Design the housing for a tracking glove's electronics, worn on the forearm. Datum: the middle of the lid's top; x toward the hand, depths downward.

- Board: 35 x 28 x 1 mm, underside at 6.5, sockets hanging 2.9 below it. A 26.6 mm wide tongue carries the cable socket out at the front, and a 10 mm tab sticks out at the rear, its middle at y -4.5. Each long side has a notch for the lid's hook at x -4, 4.6 mm wide and 1.6 mm deep. On the near long side, toward -y, are a USB socket at x -11.6 and a slide switch at x 7.
- Cell: 31.5 x 20 x 5 mm, between two pads of 0.4 mm foam, one under it and one on top; it may swell.
- Lid: 1.2 mm thick, with a 2 mm wide hook at x -4 on each long side, catching at 13.5. Its skirts close the box's openings above the sockets and the tab. A 1.5 mm pin must free the far hook without reaching the cell.
- Strap: 25 x 1.2 mm, tugged with 50 N.
- A tether of 0.8 mm tape, turned by 9° about x, pulls with 5 N at x 24.5, depth 12.5. It has two 3.2 mm holes, 9 mm apart, each with a slit that ends 4.5 mm from the hole's middle.

Ten a year.

Ten a year, with undercuts on every side, suits sintered PA12, printed open side up. The body is 38 x 31 mm with 1.2 mm walls, which leaves 0.3 mm round the board.

Four corner ledges and the ribs beside the hooks carry the board. A recess 0.4 mm deep locates the cell and leaves 0.6 mm between it and the deepest socket. The upper foam takes 0.4 mm of that, so the cell can swell by 0.2 mm freely, and then squeezes the foam. The far hook stands in a closed shaft, whose back wall stops hook and pin 3.5 mm short of the cell. The pin's hole is 1.8 mm wide, since one of 1.5 mm would leave a 1.5 mm pin no play, and it wouldn't enter. The hole lies 0.1 mm below the barb's middle, so its top stays clear of the edge that the barb catches on. Its bottom runs 0.1 mm into the shaft's floor and ends in a step just where the barb comes free, so the pin must be held against the hole's top to pass it.

The strap passes round two bars, 26 mm long between cheeks. The strap turns by 102° round a bar, so a 50 N tug puts 78 N on it. A 2.6 mm round alone would break, so a 4 mm round is fused beneath it, which keeps the stress to about 40 MPa. Lips above the strap slots also thicken the wall behind the hook pockets.

At the front, a 2 mm thick lug carries two studs for the tether, with 3 mm necks and 4.4 mm heads.

The part in CadQuery (millimetres):

```python
"""Box."""

import cadquery as cq

BOX_L, BOX_W, BOX_H, WALL = 38, 31, 16.2, 1.2
BOARD_TOP, BOARD_T, BOARD_PLAY = -5.5, 1.0, 0.3
BOARD_UNDER, FLOOR = BOARD_TOP - BOARD_T, WALL - BOX_H
TONGUE_W = 26.6
SOCKET_H = 2.6
TAB_Y = (-9.5, 0.5)
FIT, CORNER_R = 0.2, 0.8
USB_WINDOW, USB_SILL = (-16.6, -6.6), -11
SWITCH_WINDOW, SWITCH_SILL = (-1.5, 14.5), -10.3
LEDGE_X, LEDGE, RIB_DEPTH = 16.8, (2, 1.3), 2.2  # the board lies on four ledges and on the ribs beside the hooks
HOOK_X, HOOK_W, HOOK_T, HOOK_CATCH, BARB, BARB_L = -4, 2, 0.8, -13.5, 0.8, 1.2  # the lid's two snap hooks
CATCH_PLAY, RELEASE_D = 0.3, 1.8  # a 1.5 pin through the far wall pushes one barb back and frees the lid
HOOK_PLAY, HOOK_TRAVEL = 0.1, 1.1  # that hook stands in a closed shaft, whose back wall stops hook and pin short of the cell
NOTCH_W, NOTCH_DEPTH = 4.6, 1.6  # the board's notches for the hooks and their ribs
LUG_AT = (24.5, 0, -12.5)
LUG = cq.Location(LUG_AT, (1, 0, 0), 9)  # under the cable, in line with the tether: its two studs take the tether's holes
LUG_W, LUG_T, LUG_R = 14, 2, 2.5
STUD_PITCH, STUD_D, STUD_H, STUD_HEAD = 9, 3, 1.3, (4.4, 1)
CELL = (31.5, 20, 5)
CELL_AT = (1.4, -1.2)
CELL_FLOOR = FLOOR - 0.4  # a recess locates the cell and leaves 0.6 over it, for the upper foam and for swelling
SADDLE = cq.Location((0.5, 0, -BOX_H - 1), (0, 1, 0), -4)  # the strap's frame under the box
STRAP_W = 25
BAR_Y, BAR_Z, BAR_D, CHEEK_T = 20.5, -0.6, 2.6, 2.5
LIP = (1.9, 5.1)  # from and to, above the strap's slots
KEEL_Y, KEEL_Z, KEEL_D = 20, -1.6, 4  # under its crown each bar swells, for a 50 N pull on the strap


def block(x, y, z):
    """A box by its faces, for the part that is being built."""
    x, y, z = sorted(x), sorted(y), sorted(z)
    return (cq.Workplane("XY")
            .box(x[1] - x[0], y[1] - y[0], z[1] - z[0], centered=False)
            .translate((x[0], y[0], z[0])))


def notches():
    """The openings that the board's sockets and its tab come down into, each with its sill."""
    front, near, rear = (BOX_L / 2 - WALL, BOX_L / 2), (-BOX_W / 2, WALL - BOX_W / 2), (-BOX_L / 2, WALL - BOX_L / 2)
    return [(front, (-TONGUE_W / 2 - FIT, TONGUE_W / 2 + FIT), BOARD_UNDER - SOCKET_H - FIT),
            (USB_WINDOW, near, USB_SILL),
            (rear, (TAB_Y[0] - BOARD_PLAY, TAB_Y[1] + BOARD_PLAY), BOARD_UNDER)]


def stud():
    return (cq.Workplane("XY")
            .circle(STUD_D / 2).extrude(STUD_H)
            .faces(">Z").workplane()
            .circle(STUD_HEAD[0] / 2).extrude(STUD_HEAD[1])
            .faces(">Z").edges().chamfer(STUD_HEAD[1] / 2))


inner_y, shaft, button = BOX_W / 2 - WALL, (HOOK_W + 2 * FIT, HOOK_PLAY + HOOK_T + HOOK_TRAVEL), stud()
box = (cq.Workplane("XY").workplane(offset=-BOX_H)
       .rect(BOX_L, BOX_W).extrude(BOX_H - WALL)
       .edges("|Z").fillet(CORNER_R))

cheek_x = STRAP_W / 2 + 0.5
saddle = cq.Workplane("XY").box(2 * cheek_x, BOX_W - 2, 2.4, centered=(True, True, False))  # saddle
for x in (-cheek_x - CHEEK_T, cheek_x):  # the strap lugs' cheeks
    saddle = saddle.union(
        cq.Workplane("YZ").workplane(offset=x)
        .polyline([(-BAR_Y - 2.6, -1.4), (-BAR_Y - 1, -3.8), (1.5 - BAR_Y, -3.8), (2 - BOX_W / 2, 0),
                   (BOX_W / 2 - 2, 0), (BAR_Y - 1.5, -3.8), (BAR_Y + 1, -3.8), (BAR_Y + 2.6, -1.4),
                   (BOX_W / 2 + 1, LIP[1]), (-BOX_W / 2 - 1, LIP[1])])
        .close().extrude(CHEEK_T))
# bars, and the lips over their slots
bars = (cq.Workplane("YZ").workplane(offset=-cheek_x)
        .pushPoints([(-BAR_Y, BAR_Z), (BAR_Y, BAR_Z)]).circle(BAR_D / 2).extrude(2 * cheek_x))
keels = (cq.Workplane("YZ").workplane(offset=-cheek_x)
         .pushPoints([(-KEEL_Y, KEEL_Z), (KEEL_Y, KEEL_Z)]).circle(KEEL_D / 2).extrude(2 * cheek_x))
lips = block((-cheek_x, cheek_x), (-BOX_W / 2 - 1, BOX_W / 2 + 1), LIP)
saddle = saddle.union(lips).union(bars.union(keels))
box = box.union(saddle.val().moved(SADDLE))

ledges = (cq.Workplane("XY").workplane(offset=FLOOR)
          .rarray(2 * LEDGE_X, 2 * inner_y - LEDGE[1], 2, 2)
          .rect(*LEDGE).extrude(BOARD_UNDER - FLOOR))
room = (cq.Workplane("XY").workplane(offset=FLOOR)
        .rect(BOX_L - 2 * WALL, BOX_W - 2 * WALL).extrude(BOX_H)
        .cut(ledges))
recess = (cq.Workplane("XY").workplane(offset=FLOOR)
          .center(*CELL_AT).rect(CELL[0] + 1, CELL[1] + 1).extrude(CELL_FLOOR - FLOOR))
box = box.cut(room).cut(recess)

for x, y, sill in notches():
    box = box.cut(block(x, y, (sill, 0)))
box = box.cut(block(SWITCH_WINDOW, (-BOX_W / 2, -inner_y), (SWITCH_SILL, 0)))

for side, window in ((-1, USB_WINDOW[1]), (1, SWITCH_WINDOW[0])):  # ribs behind the pillar between the windows
    flank = HOOK_X + side * (HOOK_W / 2 + FIT)
    box = box.union(block((flank, window), (-inner_y, RIB_DEPTH - inner_y), (FLOOR, BOARD_UNDER)))
    box = box.union(block((flank, HOOK_X + side * (NOTCH_W / 2 - BOARD_PLAY)),
                          (-inner_y, NOTCH_DEPTH - inner_y), (BOARD_UNDER, -WALL)))

# pockets for the lid's barbs, behind the lips
box = box.cut(
    cq.Workplane("XY")
    .box(HOOK_W + 2 * FIT, 2 * (inner_y + BARB + 0.1), HOOK_CATCH + CATCH_PLAY - FLOOR, centered=(True, True, False))
    .translate((HOOK_X, 0, FLOOR)))

# the shaft round the far hook, closed from the floor up to the board
shaft_x = shaft[0] / 2
box = box.union(
    block((HOOK_X - shaft_x - WALL, HOOK_X + shaft_x + WALL), (inner_y - shaft[1] - WALL, inner_y), (FLOOR, BOARD_UNDER))
    .cut(block((HOOK_X - shaft_x, HOOK_X + shaft_x), (inner_y - shaft[1], inner_y), (FLOOR, BOARD_UNDER))))

# the lug and its studs
lug = (block((BOX_L / 2 - LUG_AT[0], LUG_R), (-LUG_W / 2, LUG_W / 2), (-LUG_T, 0))
       .edges("|Z and >X").fillet(LUG_R))
for side in (-1, 1):
    lug = lug.union(button.translate((0, side * STUD_PITCH / 2, 0)))
box = box.union(lug.val().moved(LUG))

box = box.cut(
    cq.Workplane("XZ").workplane(offset=-inner_y)
    .center(HOOK_X, HOOK_CATCH - BARB_L / 2 - 0.1)  # clear of the edge that the barb catches on
    .circle(RELEASE_D / 2).extrude(-2 * WALL))

result = box
```
